The rear door of a robot shuts against its side panel, and the lock needs something to catch on. Measure from the lock's axis: x toward the panel, depth inward from the outer surface at the lock.

Door and panel are both 3 mm thick and gently curved. On the inside, the door ends at about x = 22.5 and the panel begins at about x = 26. The lock's cam is 2 mm thick, 16 mm wide and reaches x = 36. Its outward face turns at a depth of 14 mm, through 90 degrees, from along the door's edge to square across the gap. The cam may be bent a little at assembly.

The shut door must also rest on this part, flush with the panel. Expect 100 N on the door, inward or outward. Indoors, 60 a year.

One block does both jobs: a ledge under the door's edge, and a back for the cam to pull against. It is bonded inside the panel.

Its outer face must match a curved surface, and only 60 are needed, so I print it in PA12 with no tool. The face lies 0.1 mm under the 3 mm wall, which leaves room for adhesive. The block runs from x = 15 to 48 and is 30 mm wide. That puts about 7 mm under the door and 22 mm behind the panel, some 660 mm² of bond. A pull on the door presses the block against the panel. A push inward loads the bond in tension, 100/660 = 0.15 MPa on average, and tries to peel it, which is to be tested.

The back lies at a depth of 13.5 mm, 0.5 mm clear of the cam, and the cam is bent to take that up. A 1.5 mm chamfer leads the cam in. A 7 degree slope relieves the back toward the lock, so the bent cam bears near its tip.

CAD program (CadQuery, mm):

```python
"""Door keeper. The origin lies on the lock's axis at the outer surface; x runs toward the panel and z outward, so depths are negative.
The tower, screen and chest below only shape the robot's skin, which the outer face follows."""

import math
import cadquery as cq

HEIGHT = 1500
WALL = 3
BOND = 0.1
HEAD_INSET = 8
TOWER = [
    (40, -343, 343, 343, 0, 2, 2),
    (105, -343, 343, 343, 0, 2, 2),
    (215, -330, 320, 323, -6, 2, 2),
    (450, -328, 294, 298, -25, 2.1, 2.15),
    (650, -328, 271, 282, -45, 2.2, 2.3),
    (850, -325, 232, 263, -65, 2.1, 2.5),
    (1100, -319, 160, 236, -90, 2.2, 2.8),
    (1240, -314, 125, 219, -105, 2.5, 3),
    (1300, -312, 98, 207, -110, 2.4, 3),
    (1360, -310, 58, 184, -120, 2.2, 2.8),
    (1420, -307, 29, 170, -130, 2.2, 2.7),
    (1470, -304, 3, 160, -145, 2.2, 2.7),
    (1520, -300, -50, 148, -170, 2.3, 2.7),
]
SCREEN_TILT, SCREEN_X, SCREEN_Z = 21, 210, 956
CHEST_HALF, CHEST_FOOT, CHEST_TOP, CHEST_R = 158, -270, 335, 65  # in the screen's plane
CHEST_FLARE, CHEST_DEPTH, CHEST_BLEND, CHEST_EDGE, CROWN_R = 0.35, 220, 45, 22, 34
BEARINGS = [0, 9, 17, 23, 28, 32, 35, 37.5, 40, 42.5, 45, 48, 52, 57, 63, 70, 78, 87, 97, 108, 119, 130, 141, 151, 161, 171, 180]
LEVELS = [70, 90, 110, 135, 165, 200, 245, 300, 365, 430, 490, 540, 578, 605, 625, 641, 655, 667, 678, 688, 698, 708, 719, 731, 745, 762, 783, 810, 845, 890, 945, 1005,
          1060, 1110, 1150, 1182, 1207, 1227, 1244, 1260, 1275, 1290, 1305, 1321, 1338, 1357, 1378, 1400, 1422, 1442, 1459, 1473, 1484, 1493, 1499.5, 1504, 1506.7, 1507.9]
DOOR_LOCK_Y = -118
DOOR_LOCK_Z = 700
CAM_DEPTH = 14
CAM_L = 36
KEEPER_W = 30
KEEPER_FROM = 15
KEEPER_BEYOND = 12
KEEPER_RAMP = 7
CAM_PLAY = 0.5
UP = cq.Vector(0, 0, 1)
AHEAD = cq.Vector(1, 0, 0)
BACK = cq.Vector(-1, 0, 0)
LEFT = cq.Vector(0, 1, 0)
RIGHT = cq.Vector(0, -1, 0)
SIN, COS = math.sin(math.radians(SCREEN_TILT)), math.cos(math.radians(SCREEN_TILT))
FAR = 400


def polar(r, angle):
    return r * math.cos(math.radians(angle)), r * math.sin(math.radians(angle))


def tower_row(z):
    """The tower's sizes at a height, on curves through its rows that never overshoot them."""
    k = min(max(sum(r[0] <= z for r in TOWER) - 1, 0), len(TOWER) - 2)

    def rate(i, c):
        p, q = ((TOWER[j + 1][c] - TOWER[j][c]) / (TOWER[j + 1][0] - TOWER[j][0]) for j in (max(i - 1, 0), min(i, len(TOWER) - 2)))
        return 2 * p * q / (p + q) if p * q > 0 else 0

    a, b = TOWER[k:k + 2]
    h = b[0] - a[0]
    t = (z - a[0]) / h
    return [(1 + 2 * t) * (1 - t) ** 2 * a[c] + t * (1 - t) ** 2 * h * rate(k, c) + t * t * (3 - 2 * t) * b[c] + t * t * (t - 1) * h * rate(k + 1, c) for c in range(1, 7)]


def corner(a, b, r):
    """Distance from the rounded edge between two faces that lie a and b away."""
    return math.hypot(max(a + r, 0), max(b + r, 0)) + min(max(a, b) + r, 0) - r


def outside(x, y, z):
    """How far a point is outside the skin: the tower, with the chest blended on, faced for the screen and crowned."""
    rear, front, half, mid, n_front, n_rear = tower_row(z)
    long, n = (front - mid, n_front) if x > mid else (mid - rear, n_rear)
    tower = ((abs((x - mid) / long) ** n + abs(y / half) ** n) ** (1 / n) - 1) * half
    out, up = (x - SCREEN_X) * COS + (z - SCREEN_Z) * SIN, (z - SCREEN_Z) * COS - (x - SCREEN_X) * SIN
    chest = corner(abs(y) - CHEST_HALF, max(CHEST_FOOT - up, up - CHEST_TOP), CHEST_R) + CHEST_FLARE * out * (1 + out / CHEST_DEPTH)
    body = -corner(-tower, -chest, CHEST_BLEND)
    return corner(corner(body, out - HEAD_INSET, CHEST_EDGE), z - HEIGHT - HEAD_INSET, CROWN_R)


def skin_point(start, way):
    """Where a ray from inside meets the skin, and the normal there."""
    near, far = 0, 2 * FAR
    for _ in range(28):
        t = (near + far) / 2
        spot = [s + t * w for s, w in zip(start, way)]
        near, far = (t, far) if outside(*spot) < 0 else (near, t)
    spot = cq.Vector(*spot)
    slopes = [outside(*(spot + w * 0.02).toTuple()) - outside(*(spot - w * 0.02).toTuple()) for w in (AHEAD, LEFT, UP)]
    return spot, cq.Vector(*slopes).normalized()


def section(z):
    spine = 60 * math.sin(math.pi * min(z, 1100) / 1400) ** 2 - 170 * (max(z - 700, 0) / 800) ** 1.5  # runs behind the chest and up into the head
    return [skin_point((spine, 0, z), (*polar(1, a), 0)) for a in BEARINGS]


def hull(depth):
    """All that lies so far or further under the skin."""
    wires = []
    for z in LEVELS:
        left = [spot - normal * depth for spot, normal in section(z)]
        if z in (LEVELS[0], LEVELS[-1]):
            left = [cq.Vector(p.x, p.y, left[0].z) for p in left]
        points = left[::-1] + [cq.Vector(p.x, -p.y, p.z) for p in left[1:-1]]
        edge = cq.Edge.makeSpline(points, periodic=True, parameters=[180 - a for a in BEARINGS[:0:-1]] + [180 + a for a in BEARINGS])
        wires.append(cq.Wire.assembleEdges([edge]))
    return cq.Solid.makeLoft(wires)


def seat(depth, start, way, ahead):
    """The plane that touches a hull where a ray from inside meets it."""
    body = hull(depth)
    ray = cq.Edge.makeLine(start, start + way * FAR).intersect(body)
    spot = max((p for e in ray.Edges() for p in (e.startPoint(), e.endPoint())), key=lambda p: p.dot(way))
    normal = cq.Workplane(obj=body).faces("%BSPLINE").val().normalAt(spot)
    return cq.Plane(spot, ahead - normal * ahead.dot(normal), normal)


lock = seat(0, cq.Vector(0, DOOR_LOCK_Y, DOOR_LOCK_Z), BACK, RIGHT)
reach = CAM_L

back, end = CAM_PLAY - CAM_DEPTH, reach + KEEPER_BEYOND
part = (
    cq.Workplane("XY", origin=((KEEPER_FROM + end) / 2, 0, back))
    .rect(end - KEEPER_FROM, KEEPER_W)
    .extrude(20 - back)
    .edges("|Z")
    .fillet(3)
    .faces("<Z")
    .edges()
    .chamfer(1.5)
)

# the ramp passes through the back face at reach - 2
run = reach - 2
rise = run * math.tan(math.radians(KEEPER_RAMP))
ramp = (
    cq.Workplane("XZ")
    .polyline([(0, back + rise), (2 * run, back - rise), (0, back - rise)])
    .close()
    .extrude(KEEPER_W, both=True)
)

inside = hull(WALL + BOND).moved(cq.Location(lock).inverse)
result = part.cut(ramp).intersect(cq.Workplane(obj=inside))
```
